This end piece carries a 7 kg electric motor on a machine, holds its front bearing and shaft seal, and passes much of its 105 W of heat to the machine; 5,000 are needed a year. Measured back from the mounting face, the machine takes a Ø200 flange with a Ø130 j6 spigot 3.5 high and four Ø12 holes on Ø165 at 45°, the 20 × 35 × 6 seal lies at 3 to 9 mm, a circlip on the shaft, Ø27.6 over its ears, at 9.8 to 11 mm, the 47 × 14 bearing at 11 to 25 mm, held both ways and loaded with 522 N radially, and the motor's body starts at 12 mm with a Ø108 H7 bore and four M6 threads on Ø128 at 30°, 120°, 210° and 300°. The coils' insulation begins at 24 mm outside Ø60 and the rotor at 31 mm inside it; the body joint must keep out hosed water, and nothing but spigot and shaft may stand proud of the mounting face.

The piece needs a wide plate, a deep hub and accurate fits, so I die cast it in A380 and turn only the fits, the faces and the rim. Die casting wants even walls: arc pockets 3 mm deep in front and 5.5 mm behind leave 3.5 mm of the 12 mm rim, and the floor inside the spigot is 4.5 mm thick. Eight ribs, 3 mm thick, tie the Ø57 bearing boss to the pilot.

The bearing seat is held to JS6 on Ø46.994, which matches K6 on the bearing's Ø47 within 0.001 mm. Its shoulder touches only the outer ring, outside Ø40, and a Ø49.5 groove behind takes a retaining ring. The boss ends at 29.5 mm, clear of the rotor.

The pilot is 0.08 mm smaller than the body's bore and carries an O-ring groove. The M6 heads sink 7.5 mm deep, so they lie under the mounting face; their counterbores cut through the spigot in four places, which leaves most of it to centre the motor.

The model, in FreeCAD:

```python
"""Flange. z = 0 is the mounting face and +z points to the machine, so depths behind that face are negative z."""

import math
import FreeCAD as App
import Part
from FreeCAD import Vector

FLANGE_D, FLANGE_T, RIM_EDGE = 200, 12, 0.5
SPIGOT_D = 130
SPIGOT_H = 3.5
BOLT_CIRCLE, BOLT_HOLE, BOLT_ANGLE = 165, 12, 45
POCKET_IN, POCKET_OUT, POCKET_DEPTH, POCKET_CORNER, SPOKE_W = 77, 96, 3, 6.5, 26
BACK_POCKET_IN, BACK_POCKET_DEPTH, BACK_SPOKE_W, BOLT_BOSS_D, SCREW_BOSS_D = 63, 5.5, 3, 20, 16
RECESS_D, RECESS_DEPTH, FLOOR_T, SPIGOT_GAP = 116, 7, 4.5, 7.5
HUB_D, HUB_DEPTH = 45, 2.5  # clear of a driven hub whose bore's chamfer overruns the shaft's shoulder
BOSS_D, BOSS_DEPTH, RIBS, RIB_T, RIB_H = 57, 29.5, 8, 3, 7
STOCK, DRAFT, LEAD_IN = 0.5, 3, 0.5
FRONT_BORE = 108
PILOT_L, PILOT_WALL, PILOT_PLAY = 7.5, 4.5, 0.08
GROOVE_AT = 2.5
GROOVE_W = 2.65
GROOVE_DEPTH = 1.5
SCREW_CIRCLE = 128
FRONT_ANGLE = 30
FRONT_CLEAR = 6.6
FRONT_SINK = 12
FRONT_SINK_DEPTH = 7.5
FRONT_BEARING = (20, 28.6, 47, 14)
SEAT_PRESS = 0.006
BEARING_DEPTH = 11
SEAL_D = 35
SEAL_DEPTH = 9
WEB_BORE = 31
RELIEF_D = 40
BORE_RING_D = 49.5
BORE_GROOVE_W = 1.85
ORIGIN, X_AXIS, Z_AXIS = Vector(0, 0, 0), Vector(1, 0, 0), Vector(0, 0, 1)


def tan(degrees):
    return math.tan(math.radians(degrees))


def polar(radius, degrees, z=0):
    return Vector(radius * math.cos(math.radians(degrees)), radius * math.sin(math.radians(degrees)), z)


def around(shape, count, start=0):
    """Copies of a shape, evenly turned about the z axis."""
    return [shape.rotated(ORIGIN, Z_AXIS, start + i * 360 / count) for i in range(count)]


def from_behind(shape, z):
    """A shape that was drawn on z = 0, turned over and set on the given height."""
    return shape.rotated(ORIGIN, X_AXIS, 180).translated(Vector(0, 0, z))


def rounded_outline(corners):
    """A flat face through (point, corner radius)."""
    bends = []
    for i, (point, radius) in enumerate(corners):
        if not radius:
            bends.append([point])
            continue
        before = (corners[i - 1][0] - point).normalize()
        after = (corners[(i + 1) % len(corners)][0] - point).normalize()
        half = before.getAngle(after) / 2
        reach = radius / math.tan(half)
        middle = (before + after).normalize() * (radius / math.sin(half) - radius)
        bends.append([point + before * reach, point + middle, point + after * reach])
    edges = []
    for bend, following in zip(bends, bends[1:] + bends[:1]):
        if len(bend) == 3:
            edges.append(Part.Arc(*bend).toShape())
        edges.append(Part.LineSegment(bend[-1], following[0]).toShape())
    return Part.Face(Part.Wire(edges))


def half_section(points):
    """A face in the XZ plane through (r, z) corners; a third number rounds that corner."""
    return rounded_outline([(Vector(p[0], 0, p[1]), p[2] if len(p) == 3 else 0) for p in points])


def turned(points):
    return half_section(points).revolve(ORIGIN, Z_AXIS, 360)


def grown_wire(core, grow, z):
    """The outline at a distance round a core, which is given counterclockwise as
    (corner, centre of the arc to the next corner, or None for a line)."""
    sides = []
    for (start, centre), (end, _) in zip(core, core[1:] + core[:1]):
        if centre is None:
            out = (end - start).cross(Z_AXIS).normalize() * grow
            sides.append([start + out, end + out])
        else:
            a, b = start - centre, end - centre
            radius = a.Length + math.copysign(grow, a.cross(b).z)
            sides.append([centre + arm.normalize() * radius for arm in (a, a + b, b)])
    edges = []
    for side, following, (corner, _) in zip(sides, sides[1:] + sides[:1], core[1:] + core[:1]):
        edges.append(Part.LineSegment(*side) if len(side) == 2 else Part.Arc(*side))
        out = ((side[-1] - corner) + (following[0] - corner)).normalize() * grow
        edges.append(Part.Arc(side[-1], corner + out, following[0]))
    return Part.Wire([e.toShape() for e in edges]).translated(Vector(0, 0, z))


def cored(core, corner, depth):
    """The room that the die leaves under an outline on z = 0: drafted, with a rounded floor."""
    top = grown_wire(core, corner, 0)
    bottom = grown_wire(core, corner - depth * tan(1.5 * DRAFT), -depth)
    pocket = Part.makeLoft([top, bottom], True, True)
    return pocket.makeFillet(0.8, [e for e in pocket.Edges if e.CenterOfMass.z < -depth + 0.01])


def front_pocket():
    """An arc between two spokes, which lie along +x and +y."""
    side = SPOKE_W / 2 + POCKET_CORNER
    inner = math.sqrt((POCKET_IN + POCKET_CORNER) ** 2 - side ** 2)
    outer = math.sqrt((POCKET_OUT - POCKET_CORNER) ** 2 - side ** 2)
    core = [(Vector(inner, side, 0), None), (Vector(outer, side, 0), ORIGIN),
            (Vector(side, outer, 0), None), (Vector(side, inner, 0), ORIGIN)]
    return cored(core, POCKET_CORNER, POCKET_DEPTH + STOCK)


def back_pocket():
    """The same arc from behind, widened round the bosses of the bolts and screws to keep the wall even."""
    corner = 1.8
    side, inside = BACK_SPOKE_W / 2 + corner, BACK_POCKET_IN + corner
    inner = math.sqrt(inside ** 2 - side ** 2)
    outer = math.sqrt((POCKET_OUT + 0.5 - corner) ** 2 - side ** 2)
    bolt = BOLT_CIRCLE / 2
    boss = math.sqrt((BOLT_BOSS_D / 2 + corner) ** 2 - side ** 2)
    # the screw's boss interrupts the inner arc
    screw, screw_angle = SCREW_CIRCLE / 2, BOLT_ANGLE - FRONT_ANGLE
    spread = math.degrees(math.acos((screw ** 2 + inside ** 2 - (SCREW_BOSS_D / 2 + corner) ** 2) / (2 * screw * inside)))
    core = [(Vector(inner, side, 0), None), (Vector(bolt - boss, side, 0), Vector(bolt, 0, 0)),
            (Vector(bolt + boss, side, 0), None), (Vector(outer, side, 0), ORIGIN),
            (Vector(side, outer, 0), None), (Vector(side, bolt + boss, 0), Vector(0, bolt, 0)),
            (Vector(side, bolt - boss, 0), None), (Vector(side, inner, 0), ORIGIN),
            (polar(inside, screw_angle + spread), polar(screw, screw_angle)),
            (polar(inside, screw_angle - spread), ORIGIN)]
    return cored(core, corner, BACK_POCKET_DEPTH + STOCK)


def screw_well():
    """The cored start of a counterbore on +x, and the gap that it opens in the spigot."""
    depth = SPIGOT_H + RECESS_DEPTH
    well = Part.makeCone(FRONT_SINK / 2 - STOCK - 0.3, FRONT_SINK / 2 - STOCK + 0.3, depth,
                         Vector(SCREW_CIRCLE / 2, 0, -RECESS_DEPTH))
    wires = []
    for z, inset in ((SPIGOT_H, 0), (-RECESS_DEPTH, depth * tan(DRAFT))):
        x1, x2 = SCREW_CIRCLE / 2 - FRONT_SINK + inset, SCREW_CIRCLE / 2 - inset
        y = SPIGOT_GAP / 2 - inset
        wires.append(Part.makePolygon([Vector(x1, -y, z), Vector(x2, -y, z), Vector(x2, y, z), Vector(x1, y, z),
                                       Vector(x1, -y, z)]))
    return well.fuse(Part.makeLoft(wires, True, True))


def rib(inner, outer, height):
    """Along +x on z = 0, drafted, with a radius at its root and a foot that sinks into the floor."""
    half, foot = RIB_T / 2, RIB_T / 2 + height * tan(DRAFT)
    corners = [(foot + 2, -0.5, 0), (foot + 2, 0, 0), (foot, 0, 1), (half, height, 0),
               (-half, height, 0), (-foot, 0, 1), (-foot - 2, 0, 0), (-foot - 2, -0.5, 0)]
    web = rounded_outline([(Vector(inner, y, z), radius) for y, z, radius in corners])
    return web.extrude(Vector(outer - inner, 0, 0))


def pilot_profile(bore, face, way):
    """The turned pilot that enters a bore of the housing, from the joint face at z = face along way: O-ring groove and lead-in."""
    r, root = (bore - PILOT_PLAY) / 2, bore / 2 - GROOVE_DEPTH
    steps = [(r, 0), (r, GROOVE_AT), (root, GROOVE_AT), (root, GROOVE_AT + GROOVE_W), (r, GROOVE_AT + GROOVE_W),
             (r, PILOT_L - LEAD_IN), (r - LEAD_IN, PILOT_L)]
    return [(radius, face + way * along) for radius, along in steps]


def flange_casting():
    """The flange as it leaves the die, with stock on the faces that are turned."""
    back, floor = -FLANGE_T - STOCK, -RECESS_DEPTH - FLOOR_T
    rim, spigot, pilot = FLANGE_D / 2 + STOCK, SPIGOT_D / 2 + STOCK, FRONT_BORE / 2 + STOCK
    seal, seat, web = SEAL_D / 2 - STOCK, FRONT_BEARING[2] / 2 - STOCK, WEB_BORE / 2
    casting = turned([
        (web, -SEAL_DEPTH + STOCK), (seal - 0.25, -SEAL_DEPTH + STOCK), (seal + 0.2, -HUB_DEPTH),
        (HUB_D / 2, -HUB_DEPTH, 0.8), (HUB_D / 2 + 0.3, -RECESS_DEPTH, 1.2),
        (RECESS_D / 2 - 0.55, -RECESS_DEPTH, 1.5), (RECESS_D / 2, SPIGOT_H),
        (spigot - 0.1, SPIGOT_H), (spigot + 0.1, STOCK, 0.8), (rim + 0.2, STOCK), (rim - 0.15, back, 0.8),
        (pilot + 0.1, back, 0.8), (pilot - 0.15, back - PILOT_L), (pilot - STOCK - PILOT_WALL, back - PILOT_L),
        (pilot - STOCK - PILOT_WALL - 0.55, floor, 1.5), (BOSS_D / 2 + 0.8, floor, 2),
        (BOSS_D / 2, -BOSS_DEPTH - STOCK), (seat + 0.25, -BOSS_DEPTH - STOCK),
        (seat - 0.45, -BEARING_DEPTH - STOCK, 0.8), (RELIEF_D / 2 + STOCK, -BEARING_DEPTH - STOCK),
        (RELIEF_D / 2 - STOCK, -BEARING_DEPTH + STOCK), (web + 0.2, -BEARING_DEPTH + STOCK)])
    ribs = around(from_behind(rib(BOSS_D / 2 - 1, FRONT_BORE / 2 - 2, RIB_H), floor), RIBS)
    del ribs[RIBS // 4]  # seven ribs on a pitch of eight: there is none on +y
    casting = casting.multiFuse(ribs).removeSplitter()

    bolt_core = Part.makeCone(BOLT_HOLE / 2 - STOCK - 0.4, BOLT_HOLE / 2 - STOCK + 0.2, STOCK - back,
                              Vector(BOLT_CIRCLE / 2, 0, back))
    casting = casting.cut(around(front_pocket().translated(Vector(0, 0, STOCK)), 4, BOLT_ANGLE))
    casting = casting.cut(around(bolt_core, 4, BOLT_ANGLE))
    casting = casting.cut(around(from_behind(back_pocket(), back), 4, BOLT_ANGLE))
    return casting.cut(around(screw_well(), 4, FRONT_ANGLE))


def flange_profiles():
    """The turned faces of the flange as (r, z): outside from the spigot round to the pilot, and the bore from front to back."""
    rim, spigot = FLANGE_D / 2, SPIGOT_D / 2
    seal, seat, web = SEAL_D / 2, (FRONT_BEARING[2] - SEAT_PRESS) / 2, WEB_BORE / 2 - 1
    ring = -BEARING_DEPTH - FRONT_BEARING[3]
    outside = [(spigot - LEAD_IN, SPIGOT_H), (spigot, SPIGOT_H - LEAD_IN), (spigot, 0), (rim - RIM_EDGE, 0), (rim, -RIM_EDGE),
               (rim, -FLANGE_T + RIM_EDGE), (rim - RIM_EDGE, -FLANGE_T), *pilot_profile(FRONT_BORE, -FLANGE_T, -1)]
    bore = [(seal + 0.7, -HUB_DEPTH), (seal, -HUB_DEPTH - 1), (seal, -SEAL_DEPTH), (web, -SEAL_DEPTH),
            (web, -BEARING_DEPTH), (seat, -BEARING_DEPTH), (seat, ring), (BORE_RING_D / 2, ring), (BORE_RING_D / 2, ring - BORE_GROOVE_W),
            (seat, ring - BORE_GROOVE_W), (seat, -BOSS_DEPTH + LEAD_IN), (seat + LEAD_IN, -BOSS_DEPTH)]
    return outside, bore


outside, bore = flange_profiles()
clear_of_ribs, end = FRONT_BORE / 2 - PILOT_WALL - 2, -BOSS_DEPTH
flange = flange_casting()
flange = flange.common(turned([(0, SPIGOT_H), *outside, (clear_of_ribs, outside[-1][1]), (clear_of_ribs, end), (0, end)]))
flange = flange.cut(turned([(0, -HUB_DEPTH), *bore, (0, end)]))

# bolt holes with a small countersink, and counterbored screw holes
for i in range(4):
    angle = BOLT_ANGLE + i * 90
    flange = flange.cut(Part.makeCylinder(BOLT_HOLE / 2, BOSS_DEPTH + 1, polar(BOLT_CIRCLE / 2, angle, -BOSS_DEPTH)))
    flange = flange.cut(Part.makeCone(BOLT_HOLE / 2, BOLT_HOLE / 2 + 0.3, 0.3, polar(BOLT_CIRCLE / 2, angle, -0.3)))
for i in range(4):
    angle = FRONT_ANGLE + i * 90
    flange = flange.cut(Part.makeCylinder(FRONT_SINK / 2, SPIGOT_H + FRONT_SINK_DEPTH,
                                          polar(SCREW_CIRCLE / 2, angle, -FRONT_SINK_DEPTH)))
    flange = flange.cut(Part.makeCylinder(FRONT_CLEAR / 2, BOSS_DEPTH + SPIGOT_H, polar(SCREW_CIRCLE / 2, angle, -BOSS_DEPTH)))

result = flange
Part.show(result)
```
